Each wheel drive of a small rover stands out sideways from a central frame. This part joins frame, gearmotor and wheel bearings. Distances run outward from the frame's side face.

- Frame: 26 mm bore; four M3 threads, 21 mm apart upright and 41 mm lengthwise; the frame is 30 mm high.
- Gearmotor: 22 mm across, put in from the frame's side, with its face at 32 mm, a 12 mm pilot and four M2.5 threads on a 17 mm circle.
- A 19 mm coupling turns beyond it. Its set screw, at 41.25 mm, must be reached with a 2 mm hexagon key.
- Bearing carrier: meets this part at 53 mm, with a 40 mm bore 2 mm deep and four M3 screws on a 34 mm circle. The end face also stops a bearing's outer ring, 24 mm across.
- Loads: 850 N across the axis at 40.5 mm when the rover is dropped; 1.5 N m of motor torque.
- Four a year.

Everything here sits on one axis, so the part is turned from 6061-T6 bar; flats and holes follow on the mill.

A 4 mm spigot centres it in the frame. The 52 mm flange takes the four screws and is cut flat to 30 mm, level with the frame. The tube is 26 mm outside and 22.6 inside, which gives the motor 0.3 mm all round. Just outside the flange the drop bends it by 850 × 37.5 = 32 N m. With a section modulus of 740 mm³ that is 43 MPa, far below yield.

A wall 3 mm thick carries the motor by its face. Beyond it the bore is 22 mm: 1.5 mm clear of the coupling, yet small enough to leave a 1 mm ledge against the bearing's ring. The end rim is 40 mm across and 6 mm thick, tapped M3. A 3 mm hole in the side lets the key through to the set screw.

CAD program (CadQuery, mm):

```python
"""Drive tube."""

import cadquery as cq

MOTOR_X = 70
MOTOR_BOSS_D = 12
MOTOR_PCD = 17
COUPLING_X = 76
COUPLING_HUB_L = 6.5
SET_SCREW_AT = COUPLING_HUB_L / 2
KEY_HOLE = 3
TUBE_D, TUBE_BORE, TUBE_SPIGOT_L, TUBE_WALL_T, TUBE_ROOM_D = 26, 22.6, 4, 3, 22
TUBE_FLANGE_D, TUBE_FLANGE_T, TUBE_RIM_D, TUBE_RIM_T = 52, 3, 40, 6
TUBE_BOLTS = (21, 41)  # pitch of the four M3, up and lengthwise
CARRIER_X = 91
CARRIER_PCD = 34
PILOT_PLAY = 0.03
FRAME_HALF = 38
FRAME_H = 30
THREADS = {2: (0.4, 2.4, 3.8, 1.5), 2.5: (0.45, 2.9, 4.5, 2), 3: (0.5, 3.4, 5.5, 2.5), 4: (0.7, 4.5, 7, 3)}


def clearance(size):
    return THREADS[size][1]


TUBE_L, TUBE_WALL_Z, KEY_HOLE_Z = CARRIER_X - FRAME_HALF, MOTOR_X - FRAME_HALF, COUPLING_X + SET_SCREW_AT - FRAME_HALF
TUBE_OUTSIDE = [(TUBE_D / 2 - 0.5, -TUBE_SPIGOT_L), ((TUBE_D - PILOT_PLAY) / 2, 0.5 - TUBE_SPIGOT_L), ((TUBE_D - PILOT_PLAY) / 2, 0),
                (TUBE_FLANGE_D / 2, 0), (TUBE_FLANGE_D / 2, TUBE_FLANGE_T), (TUBE_D / 2, TUBE_FLANGE_T), (TUBE_D / 2, TUBE_L - TUBE_RIM_T),
                ((TUBE_RIM_D - PILOT_PLAY) / 2, TUBE_L - TUBE_RIM_T), ((TUBE_RIM_D - PILOT_PLAY) / 2, TUBE_L - 0.5), (TUBE_RIM_D / 2 - 0.5, TUBE_L)]
TUBE_INBOARD = [(TUBE_BORE / 2 + 0.3, -TUBE_SPIGOT_L), (TUBE_BORE / 2, 0.3 - TUBE_SPIGOT_L), (TUBE_BORE / 2, TUBE_WALL_Z),
                (MOTOR_BOSS_D / 2 + 0.3, TUBE_WALL_Z), (MOTOR_BOSS_D / 2, TUBE_WALL_Z + 0.3), (MOTOR_BOSS_D / 2, TUBE_WALL_Z + TUBE_WALL_T)]
TUBE_OUTBOARD = [(TUBE_ROOM_D / 2, TUBE_WALL_Z + TUBE_WALL_T), (TUBE_ROOM_D / 2, TUBE_L)]

tube = (
    cq.Workplane("XZ")
    .polyline(TUBE_OUTSIDE + (TUBE_INBOARD + TUBE_OUTBOARD)[::-1])
    .close()
    .revolve(360, (0, 0, 0), (0, 1, 0))
)

# flats, level with the frame
flats = cq.Workplane("XY").pushPoints([(FRAME_H, 0), (-FRAME_H, 0)]).rect(FRAME_H, TUBE_FLANGE_D).extrude(TUBE_FLANGE_T)
frame_holes = cq.Workplane("XY").rarray(*TUBE_BOLTS, 2, 2).circle(clearance(3) / 2).extrude(TUBE_FLANGE_T)
motor_holes = (
    cq.Workplane("XY", origin=(0, 0, TUBE_WALL_Z))
    .polarArray(MOTOR_PCD / 2, 45, 360, 4)
    .circle(clearance(2.5) / 2)
    .extrude(TUBE_WALL_T)
)
carrier_holes = (
    cq.Workplane("XY", origin=(0, 0, TUBE_L))
    .polarArray(CARRIER_PCD / 2, 45, 360, 4)
    .circle(3 / 2)
    .extrude(-TUBE_RIM_T)
)
# a key reaches the set screw here
key_hole = cq.Workplane("YZ", origin=(0, 0, KEY_HOLE_Z)).circle(KEY_HOLE / 2).extrude(TUBE_D)

result = tube.cut(flats).cut(frame_holes).cut(motor_holes).cut(carrier_holes).cut(key_hole)
```
